- A running robot's beam weighs 12.5 kg and must balance about its hip. This piece is added at the beam's light end to finish the balance.
- Each piece should move the beam's centre of mass by about 5 mm. One, two or more may be fitted, so they must stack.
- Seat: a flat end face, 104 wide and 75 high, about 453 mm from the hip.
- The face has two M5 threads at mid-height, 30 mm to each side of the middle, right through its 12 mm wall. A battery stands 3 mm behind the wall.
- A deck overhangs the seat by 25 mm along its top edge.
- Landings shake it at about 42 m/s². It is used indoors.
- Two are fitted to the one robot built each year.

Moving 12.5 kg by 5 mm from 453 mm away takes 12.5 × 5 / 453 = 0.138 kg. Steel gives that in a thin plate, so a stack adds little length. In aluminium it would be nearly three times as thick.

I cut it from 3 mm sheet by laser, 96 × 64 mm. With its holes taken off it weighs 143 g and moves the balance by just over 5 mm. It stays inside the 104 × 75 mm face with 4 mm or more to spare all round, and its corners are rounded to 3 mm.

Two 5.5 mm holes, 60 mm apart, match the threads. The plate is the same either way round, so pieces stack without a right side. Two make 6 mm, and a 16 mm screw still has 10 mm in the thread. With one plate the same screw comes out 1 mm behind the wall, 2 mm short of the battery, so a longer one must not be used there. At landing one plate pulls with only 6 N. Blackening alone hardly keeps off rust, so the plate is oiled after it, which is enough indoors.

The model, in build123d:

```python
"""Trim weight."""

from collections import namedtuple
from build123d import *

WEIGHT = (96, 64, 3)
WEIGHT_SCREW_Y = 30
PITCH = {3: 0.5, 4: 0.7, 5: 0.8, 6: 1}
CLEARANCE = {3: 3.4, 4: 4.5, 5: 5.5, 6: 6.6}
DOWN = (0, 0, -1)
Holes = namedtuple("Holes", "kind d spots way depth through sink", defaults=(True, 0))


def clear(screw, spots, way, depth):
    return Holes("drill", CLEARANCE[screw], spots, way, depth)


def facing(spot, way):
    """A place at spot whose z points along way."""
    return Plane(spot, x_dir=(0, 1, 0) if abs(way[0]) > 0.9 else (1, 0, 0), z_dir=way).location


def half_section(*steps):
    """Half of a turned shape, from its corners: (diameter, z) or (diameter, z, chamfer)."""
    spots, outline = [Vector(step[0] / 2, step[1]) for step in steps], []
    for k, (step, spot) in enumerate(zip(steps, spots)):
        neighbours = (spots[k - 1], spots[(k + 1) % len(spots)])
        outline += [spot + (other - spot).normalized() * step[2] for other in neighbours] if len(step) > 2 else [spot]
    return Plane.XZ * Face(Wire.make_polygon(outline))


def drill(*table):
    """Cuts a table of holes into the part in hand. A blind tapped hole is drilled two pitches deeper than its thread."""
    for row in table:
        mouth = [(0, -1), (max(row.sink, row.d), -1)] + ([(row.sink, 0), (row.d, (row.sink - row.d) / 2)] if row.sink else [])
        if row.through:
            end = [(row.d, row.depth + 0.5), (0, row.depth + 0.5)]
        elif row.kind == "drill":
            end = [(row.d, row.depth), (0, row.depth + 0.3 * row.d)]
        else:
            core, deep = (row.d - PITCH[row.d], row.depth + 2 * PITCH[row.d]) if row.kind == "tap" else (row.d - 0.3, row.depth + 0.5)
            end = [(row.d, row.depth), (core, row.depth), (core, deep), (0, deep + 0.3 * core)]
        with Locations(*[facing(spot, row.way) for spot in row.spots]):
            add(Solid.revolve(half_section(*mouth, *end), 360, Axis.Z), mode=Mode.SUBTRACT)


WEIGHT_HOLES = clear(5, [(s * WEIGHT_SCREW_Y, 0, WEIGHT[2]) for s in (-1, 1)], DOWN, WEIGHT[2])

with BuildPart() as weight:
    with BuildSketch():
        RectangleRounded(*WEIGHT[:2], 3)
    extrude(amount=WEIGHT[2])
    drill(WEIGHT_HOLES)

result = weight.part
```
